Job: keep hose water out of the hull round a screwed deck hatch on a firefighting robot. Two hatches each, 80 seals a year.

From the hatch's centre: the hatch is a flat plate of 304 x 290 mm with 10 mm corners. The deck opening under it is 260 x 246 mm, also with 10 mm corners. Eight M6 screws sit at (±141, ±134), (±141, 0) and (0, ±134). Each passes through a steel spacer, 14 mm across and 2 mm thick, which sets the gap between hatch and deck.

The hatch comes off for brake release and service, often in the dark. The spacers must then stay where they are, because a lost one falls on live terminals. Deck and hatch are painted sheet and not perfectly flat. Expect rain, jets of water and a warm deck.

Painted sheet is never quite flat, so the seal must be soft enough to follow it under eight screws. Closed-cell EPDM foam does that, takes up no water and stands weather and warmth.

I start from 3 mm sheet. The spacers stop the hatch at 2 mm, so the foam is squeezed by a third wherever the screws are tight, and can't be crushed.

The outline follows the hatch and the window follows the opening, which leaves a band 22 mm wide in one piece, with no joints at the corners. The screw holes are 13.5 mm, half a millimetre under the spacers. The foam grips them, and its underside is self-adhesive and stuck to the deck, so they stay in place when the hatch is lifted. Loose foam could come up with the hatch and drop them. Beside each hole 4.25 mm of foam remains on either side, so water can't pass round the spacer. The foam doesn't stop water that creeps under a screw's head and down through the weld nut below the deck. The screws therefore go in with sealing thread locker, fresh each time the hatch is closed. The seal is cut from flat sheet.

The part in CadQuery (millimetres):

```python
"""Hatch gasket."""

import cadquery as cq

DRIVE_HATCH = (304, 290)
DRIVE_HATCH_LAP = 22
DRIVE_HATCH_SCREWS = [(a * (DRIVE_HATCH[0] - DRIVE_HATCH_LAP) / 2, b * (DRIVE_HATCH[1] - DRIVE_HATCH_LAP) / 2) for a in (-1, 0, 1) for b in (-1, 0, 1) if a or b]
FOAM_T = 3
FOAM_HOLE = 13.5


def plate(w, h, r, thickness):
    return cq.Workplane("XY").box(w, h, thickness, centered=(True, True, False)).edges("|Z").fillet(r)


hatch_opening = plate(*(size - 2 * DRIVE_HATCH_LAP for size in DRIVE_HATCH), 10, FOAM_T)
holes = cq.Workplane("XY").pushPoints(DRIVE_HATCH_SCREWS).circle(FOAM_HOLE / 2).extrude(FOAM_T)

result = plate(*DRIVE_HATCH, 10, FOAM_T).cut(hatch_opening).cut(holes)
```
